Each port of an acid pump ends in a threaded plastic nozzle. We need the piece that turns this nozzle into a sealed pipe connection. Distances run outward from the nozzle's flat shoulder.

- Nozzle: G1 male thread from 2 to 21.5 mm, where it ends; bore up to 24.6 mm; shoulder 46 mm across.
- An O-ring, 33.3 × 2.5 mm, lies on the shoulder.
- The pipe's rubber gasket meets the part at 26.5 mm.
- A loose flange ring surrounds it: 25.8 mm long, bore 43.4 mm, with a recess 57 mm wide and 4.5 mm deep on the pipe side. The ring must turn freely, and pulls the part against the gasket with up to 12.5 kN from four bolts.
- Wetted by dilute hydrochloric and sulphuric acid, 0 to 80 °C, 2.1 bar. No metal may touch the liquid.
- A fitter tightens it from the pipe side, with the ring already in place.
- Quantity: 12,000 a year.

This nut has to seal twice, on the nozzle's shoulder and on the pipe's gasket, and hold the flange ring between them.

A 55 mm collar, 4.5 mm thick, fills the ring's recess. Even if all 12.5 kN passed through the contact between 43.4 and 55 mm, the pressure would be 12,500 / 896 = 14 MPa. Beyond its own tightening, the thread carries only the liquid's push, at most 0.21 × π × 20² = 0.26 kN.

The sleeve bottoms on the shoulder while the nozzle's end still has 0.5 mm free. The O-ring's squeeze is therefore set by its 2 mm deep groove: 0.5 mm of 2.5, or 20%. The 26.5 mm bore does not narrow the nozzle.

Since the ring hides the sleeve, four notches for a pin spanner sit at the collar's rim. They leave an unbroken gasket face 11 mm wide inside them.

Glass-filled polypropylene withstands these acids. The nut is injection moulded on an unscrewing core, so the thread needs no cutting.

The model, in build123d:

```python
"""Port nut. z runs toward the pump: the pipe's gasket is at z = -0.5, the nozzle's shoulder at z = 26."""

from build123d import *

FLANGE_HUB = 26
COLLAR_D, COLLAR_SEAT, RAISED_FACE, PORT_BORE = 55, 4, 0.5, 26.5
G1 = 33.25
SLEEVE_D = 43
PORT_GROOVE_W = 3.4
PORT_SEAL_GAP = 2
CUT = Mode.SUBTRACT


def outline(*corners):
    """A face through corners (x, y), or (x, y, fillet radius)."""
    with BuildSketch() as sketch:
        with BuildLine():
            Polyline([c[:2] for c in corners], close=True)
        make_face()
        for x, y, radius in (c for c in corners if len(c) == 3):
            fillet(sketch.vertices().sort_by_distance((x, y, 0))[0], radius)
    return sketch.sketch


def turned(*corners):
    """A body about z, from its half section (r, z)."""
    with BuildPart() as body:
        revolve(Plane.XZ * outline(*corners), Axis.Z)
    return body.part


end, groove, lip = FLANGE_HUB, FLANGE_HUB - PORT_SEAL_GAP, G1 / 2 + PORT_GROOVE_W
with BuildPart() as nut:
    add(turned((PORT_BORE / 2 + 0.1, -RAISED_FACE), (COLLAR_D / 2 - 0.1, -RAISED_FACE, 0.5), (COLLAR_D / 2, COLLAR_SEAT), (SLEEVE_D / 2, COLLAR_SEAT),
               (SLEEVE_D / 2 - 0.2, end), (lip, end), (lip, groove), (G1 / 2, groove), (G1 / 2, COLLAR_SEAT), (PORT_BORE / 2, COLLAR_SEAT)))
    with BuildSketch(Plane.XY.offset(-RAISED_FACE)):  # notches for a pin spanner
        with PolarLocations(COLLAR_D / 2 - 0.5, 4):
            Circle(2.2)
    extrude(amount=2, mode=CUT)

result = nut.part
```
